The tyre of a small robot's wheel has a thin crown and holds no air. Something soft must back it up from inside. The space for it, measured from the wheel's middle plane:

- Rim: 55 mm across, between two ridges 58 mm across that stand 18.2 mm apart.
- Tyre: 75 mm across inside at the middle plane, narrowing to 71.8 mm at 9 mm to each side.
- It goes into the tyre through a 54 mm opening, and both are then stretched over the rim's 60 mm flange.
- It must stay in place without glue.
- Wheel load: 7 N in normal running, 21 N at most.
- 12,000 a year, at very low cost.

A plain ring is enough, so it is sliced from tube of soft polyurethane foam. There is no mould, and one saw cut makes each part. Soft foam also folds through the 54 mm opening and stretches over the flange.

The width of 18 mm drops between the rim's ridges with 0.2 mm to spare, and the ridges keep it from wandering. The bore is 53 mm, 2 mm under the rim, so it grips without glue.

The outside is 72 mm. That meets the tyre near the ring's two edges, where the inside narrows to 71.8 mm, and stretching over the rim presses it there a little more. At the middle a gap of up to 1.5 mm remains, so the crown can give slightly before the middle of the foam takes load. How firm the foam should be for 21 N is to be tested.

The part in CadQuery (millimetres):

```python
"""Foam insert."""

import cadquery as cq

FOAM_D, FOAM_BORE, FOAM_W = 72, 53, 18  # its bore stretches onto the rim

foam = (
    cq.Workplane("XY")
    .circle(FOAM_D / 2)
    .circle(FOAM_BORE / 2)
    .extrude(FOAM_W / 2, both=True)
)

result = foam
```
